- Sliding jaw of a gripper: a wedge drives it, and a finger block bolts to it.
- Datum: gripper axis in the jaw face, jaw closed; x outward, depth inward. Travel: 35 mm outward.
- Housing channel: 49 wide, 50 deep, ends at x = 160. Three grooves a side at depths 20.5, 32, 43.5; 8.5 wide at the mouth, 10 deep, 15° flanks.
- Wedge slide: 39 wide, 9 thick, web 19, 11 mm groove behind. Outer face at 45° through x = 44, depth 35.5.
- Finger block: seats 2 outside the face, 72 x 49 mm round x = 83; M16 screws and 22 mm sleeves at x = 60 and 106.
- A dust plate covers the rest of the face.
- Switch cam: nut 27 x 6 mm on an M5 spindle at depth 39, set from x = 69.5 to 110.5; flag 40 wide, underside at depth 45.7.
- Cam lock: M4 screw 8 mm beside the spindle; its 9.4 mm flange clamps the spindle's head.
- An inductive switch in the housing, at x = 112.5, reads the flag from behind the jaw and must sense no other steel.
- Load: 3,000 N, 350 mm outside the face. 600 a year.

Length comes first, since the guide must resist 3,000 N x 382 mm. The jaw runs from x = 1 to 124, so it's still inside the housing when open, and the pressure on its six ribs peaks at about 8 MPa.

It's 16MnCr5, milled soft, case-hardened, then ground on the flanks, in the T-slot and in the sleeve seats. Only the flanks carry, with 0.04 mm of play before the housing is anodised; the sides stand off by 0.25 mm.

The slanted slot grips the wedge's slide with 0.04 mm of play on each face. Behind it, lips 10 mm thick pull the jaw shut. A step at the slot's mouth blunts their thin edges and leads the wedge in.

The finger pad stands 2 mm proud. The rest of the face is sunk by 1 mm to clear the dust plate. M16 threads in steel suit repeated finger changes.

At the back, a pocket keeps the cam's nut from turning. A lowered track lets its flag pass and runs out of the end, where the spindle is turned.

The model, in CadQuery:

```python
"""Base jaw. The origin is on the gripper's axis, in the housing's jaw face."""

from math import cos, radians, sin, tan
import cadquery as cq

G14 = 13.157  # G1/4 pipe thread, ISO 228
THREADS = {3: (0.5, 2.5), 4: (0.7, 3.3), 5: (0.8, 4.2), 8: (1.25, 6.8), 12: (1.75, 10.2), 16: (2, 14), G14: (1.337, 11.8)}
DRILL_POINT = 140
LEAD_IN = 0.5
GUIDE_W = 49
RIB_H, RIB_ROOT, RIB_FLANK, RIB_PITCH, RIB_MIDDLE_Z = 10, 8.5, 15, 11.5, 32
RIB_Z = [RIB_MIDDLE_Z + k * RIB_PITCH for k in (-1, 0, 1)]
FLANK_PLAY, SIDE_PLAY = 0.04, 0.25  # before anodising; only the flanks carry
OVER_RIBS, RIB_LEAD_IN = GUIDE_W + 2 * (RIB_H - SIDE_PLAY), 1
SLIDE_ANGLE = 45
NOSE_Z = 35.5
WEDGE_W = 39
WEB_W = 19
SLIDE_X = 44  # where a slide's outer face meets the nose
SLIDE_T = 9
HOOK_T = 10
SLIDE_PLAY, WEDGE_PLAY = 0.04, 0.4
JAW_FROM, JAW_TO, JAW_BACK_Z, JAW_STEP_Z = 1, 124, 49.5, 1
MOUTH_X, MOUTH_Z = 10.5, 6.5  # a step that blunts both lips of the T-slot, and leads the wedge in
FINGER_X, FINGER_PITCH, FINGER_THREAD = 83, 46, 29  # finger seat: two M16 threads with 22 mm centring sleeves
FINGER_HOLES = [FINGER_X - FINGER_PITCH / 2, FINGER_X + FINGER_PITCH / 2]
PAD_L, PAD_Z = 72, -2
PAD_FROM, PAD_TO = FINGER_X - PAD_L / 2, FINGER_X + PAD_L / 2
SLEEVE_D = 22
SLEEVE_SEAT = 4.2
CAM_W = 27
CAM_PLAY = 0.2
CAM_FROM, CAM_TO, CAM_FLOOR_Z, CAM_POCKET_R = 64.5, 115.5, 35, 3.5
TRACK_Z = 45.5  # along the switch's track, all steel but the cam's flag lies this low
FLAG_W = 40
SPINDLE_Z, SPINDLE_L, SPINDLE_HOLE_D, SPINDLE_SEAT_D = 39, 60, 5.3, 10.4  # M5; the lowest head that ISO 10642 allows still stands above the niche's floor
NICHE_W, NICHE_H, NICHE_R, NICHE_DEPTH = 28, 17.5, 5, 2.5
LOCK_Y = 8


def drill_depth(d, thread):
    """Full-diameter depth of the tap drill under a thread of that length."""
    return thread + 2 * THREADS[d][0]


def point_length(d):
    return d / 2 / tan(radians(DRILL_POINT / 2))


def drilling(plane, *corners, pointed=False):
    """A round hole down from the face, through corners (diameter, depth); pointed, it ends in the drill's cone."""
    d, depth = corners[-1]
    profile = [(0, 0), *[(w / 2, -z) for w, z in corners], (0, -depth - pointed * point_length(d))]
    hole = cq.Workplane("XZ").polyline(profile).close().revolve(360, (0, 0, 0), (0, 1, 0))
    return hole.val().moved(plane.location)


def mouth(d, lead):
    return [(d + 2 * lead, 0), (d, lead)] if lead else [(d, 0)]


def plain_hole(plane, d, depth, lead=0, pointed=False):
    return drilling(plane, *mouth(d, lead), (d, depth), pointed=pointed)


def tapped_hole(plane, d, thread, depth=None, lead=0):
    core = THREADS[d][1]
    return drilling(plane, *mouth(d, lead), (d, thread), (core, thread), (core, depth or drill_depth(d, thread)), pointed=True)


def under(x, y, z):
    return cq.Plane(origin=(x, y, z), xDir=(1, 0, 0), normal=(0, 0, -1))


def guide_outline(floor, side_play=0, flank_play=0, face=0):
    """Corners (y, z) of the multi-tooth section."""
    root, tip = GUIDE_W / 2 - side_play, GUIDE_W / 2 + RIB_H - side_play
    wide, narrow = (RIB_ROOT / 2 - (y - GUIDE_W / 2) * tan(radians(RIB_FLANK)) - flank_play / cos(radians(RIB_FLANK)) for y in (root, tip))
    ribs = [corner for z in RIB_Z for corner in ((root, z - wide), (tip, z - narrow), (tip, z + narrow), (root, z + wide))]
    right = [(root, face), *ribs, (root, floor)]
    return right + [(-y, z) for y, z in reversed(right)]


def slide_plane(nose_z, way=1):
    """On a slide's outer face: x runs along the slide, z into the wedge."""
    a = radians(SLIDE_ANGLE)
    return cq.Plane(origin=(way * SLIDE_X, 0, nose_z), xDir=(way * sin(a), 0, cos(a)), normal=(-way * cos(a), 0, sin(a)))


slide = slide_plane(NOSE_Z)
jaw = (
    cq.Workplane("YZ", origin=(JAW_FROM, 0, 0))
    .polyline(guide_outline(JAW_BACK_Z, SIDE_PLAY, FLANK_PLAY, PAD_Z))
    .close()
    .extrude(JAW_TO - JAW_FROM)
)
jaw = jaw.cut(  # lead-ins on the ribs' ends
    cq.Workplane("XY", origin=((JAW_FROM + JAW_TO) / 2, 0, PAD_Z))
    .rarray(JAW_TO - JAW_FROM, OVER_RIBS, 2, 2)
    .polygon(4, 2 * RIB_LEAD_IN)
    .extrude(JAW_BACK_Z - PAD_Z)
)
for start, end, z in ((0, MOUTH_X, MOUTH_Z), (0, PAD_FROM, JAW_STEP_Z), (PAD_TO, JAW_TO, JAW_STEP_Z)):
    jaw = jaw.cut(
        cq.Workplane("XY", origin=((start + end) / 2, 0, PAD_Z))
        .box(end - start, GUIDE_W, z - PAD_Z, centered=(True, True, False))
    )

# Slanted T-slot: the slide's room, the web's, and the room of the wedge's core
for start, width, height in ((-SLIDE_PLAY, WEDGE_W, SLIDE_T + 2 * SLIDE_PLAY), (0, WEB_W, JAW_TO), (SLIDE_T + HOOK_T, WEDGE_W, JAW_TO)):
    jaw = jaw.cut(
        cq.Workplane(slide)
        .workplane(offset=start)
        .rect(JAW_TO, width + 2 * WEDGE_PLAY)
        .extrude(height)
    )

for x in FINGER_HOLES:
    seat = under(x, 0, PAD_Z)
    jaw = jaw.cut(tapped_hole(seat, 16, FINGER_THREAD))
    jaw = jaw.cut(plain_hole(seat, SLEEVE_D, SLEEVE_SEAT, LEAD_IN))

# The switch's track runs out at the outer end, over the cam's pocket; the cam's spindle and its locking screw are turned from the outer end
for end, width, floor in ((JAW_TO + 2 * CAM_POCKET_R, FLAG_W, TRACK_Z), (CAM_TO, CAM_W, CAM_FLOOR_Z)):
    jaw = jaw.cut(
        cq.Workplane("XY", origin=((CAM_FROM + end) / 2, 0, floor))
        .box(end - CAM_FROM, width + 2 * CAM_PLAY, JAW_BACK_Z - floor, centered=(True, True, False))
        .edges("|Z")
        .fillet(CAM_POCKET_R)
    )
rim = cq.selectors.BoxSelector(
    (CAM_FROM - 1, -FLAG_W / 2 - 1, JAW_BACK_Z - 0.01),
    (JAW_TO + 1, FLAG_W / 2 + 1, JAW_BACK_Z + 0.01),
)
jaw = jaw.edges(rim).chamfer(LEAD_IN)
jaw = jaw.cut(
    cq.Workplane("XY", origin=(JAW_TO - NICHE_DEPTH / 2, 0, JAW_BACK_Z))
    .box(NICHE_DEPTH, NICHE_W, 2 * NICHE_H)
    .edges("|X")
    .fillet(NICHE_R)
)
spindle = cq.Plane.named("YZ", (JAW_TO - NICHE_DEPTH, 0, SPINDLE_Z))
jaw = jaw.cut(plain_hole(spindle, SPINDLE_HOLE_D, SPINDLE_L + 1, (SPINDLE_SEAT_D - SPINDLE_HOLE_D) / 2, pointed=True))
lock = cq.Plane.named("YZ", (JAW_TO, LOCK_Y, SPINDLE_Z))
jaw = jaw.cut(plain_hole(lock, 4, JAW_TO - CAM_TO))  # M4

result = jaw
```
